A drone's camera head tilts in a fork, with a motor on one side and a bearing on the other. To get onto the motor's pilot, the head first enters the fork 3 mm off centre. This part then fills the gap on the bearing's side. Datum: the fork's inner face, on the tilt axis.

- It slips in sideways once the head is in place.
- Head: a round cup of 23 mm, its face 3.6 mm from the datum; it turns and mustn't touch.
- Bearing pin: comes through the fork from outside; its neck is 5.96 mm.
- Three M1.6 screws come through the pin's flange and the fork on a 16 mm circle and reach 2.1 mm past the datum. They need a thread.
- A 2 mm steel stop pin, 8.5 mm from the axis, must be held firmly. It comes through the fork from outside once this part is in place, and reaches 6 mm past the datum, into a groove of the cup. It limits the tilt; the motor's 0.025 N m puts 2.9 N on it.
- Outdoors; 20,000 a year.

The head needs 3 mm of free way, so this disc is 3 mm thick and leaves 0.6 mm to the turning cup. Both faces are flat, with no pilot, because it must slide in sideways. The bearing pin centres it afterwards through a 6 mm bore with a lead-in.

The disc also works as the nut for the pin's three screws. That asks for metal: 6061-T6 holds an M1.6 thread over the 2.1 mm that the screws reach. It is turned from bar, then tapped and reamed in a jig.

The stop pin's hole is 2.02 mm, so that the pin slides in by hand. A press fit in 1.98 mm would easily hold it against 2.9 N but can't be pressed safely. The pin goes in through the fork, and then only the head's cup backs the disc. At 160 N/mm² on 19 mm² and a friction of 0.15, the press would take over 450 N, and the tilt motor's bearings behind the cup bear only 168 N. Instead, the pin is held by retaining compound on its rear half, clear of the cup; at even 5 N/mm² over 12 mm² this holds 60 N. At 24 mm across, the disc covers the cup's edge by 0.5 mm, so rain meets a narrow gap and no open mouth. A shallow groove runs round the rim.

CAD program (build123d, mm):

```python
"""Idler base."""

import math
from functools import cache
from build123d import *

EDGE = 0.3
GROOVE_W = 0.6
GROOVE_DEPTH = 0.5
JOINT_D = 24
JOINT_BASE_T = 3
BASE_CIRCLE = 16
JOINT_GROOVES = (1.2,)
IDLER_NECK = 6
LEAD_R = 8.5
LEAD_HOLE = 2
PIN_PLAY = 0.02  # the stop pin slides in and is bonded: a press would overload the tilt motor's bearings


def outline(corners, plane=Plane.XY, z=0.0, slope=0.0):
    """A closed line through corners with their radii, z over the plane and rising by slope along its y."""
    points = [plane.from_local_coords((c[0], c[1], z + slope * c[1])) for c in corners]
    bends = []
    for k, (p, c) in enumerate(zip(points, corners)):
        r = c[2] if len(c) > 2 else 0
        a, b = (points[k - 1] - p).normalized(), (points[(k + 1) % len(points)] - p).normalized()
        half = math.radians(a.get_angle(b)) / 2
        bends.append((p + a * (r / math.tan(half)), p + (a + b).normalized() * (r / math.sin(half) - r), p + b * (r / math.tan(half))) if r else (p,))
    edges = []
    for bend, following in zip(bends, bends[1:] + bends[:1]):
        edges += [Edge.make_three_point_arc(*bend)] if len(bend) > 1 else []
        edges.append(Edge.make_line(bend[-1], following[0]))
    return Wire(edges)


def section(profile):
    """The half section (radius, z) of a round piece."""
    return Face(outline(profile, Plane.XZ))


def grooves(r, heights, width=GROOVE_W, depth=GROOVE_DEPTH):
    return [p for z in heights for p in ((r, z), (r - depth, z), (r - depth, z + width), (r, z + width))]


def base_rim():
    return [(JOINT_D / 2, 0), *grooves(JOINT_D / 2, JOINT_GROOVES), (JOINT_D / 2, JOINT_BASE_T)]


def joint_base(profile, lead_hole_d):
    with BuildPart() as base:
        revolve(section(profile), Axis.Z)
        with Locations((0, 0, JOINT_BASE_T)), PolarLocations(BASE_CIRCLE / 2, 3, 60):
            Hole(1.6 / 2)
        with Locations((LEAD_R, 0, JOINT_BASE_T)):
            Hole(lead_hole_d / 2)
    return base.part


@cache
def make_idler_base():
    bore = IDLER_NECK / 2
    return joint_base([(bore + EDGE, 0), *base_rim(), (bore, JOINT_BASE_T), (bore, EDGE)], LEAD_HOLE + PIN_PLAY)


result = make_idler_base()
```
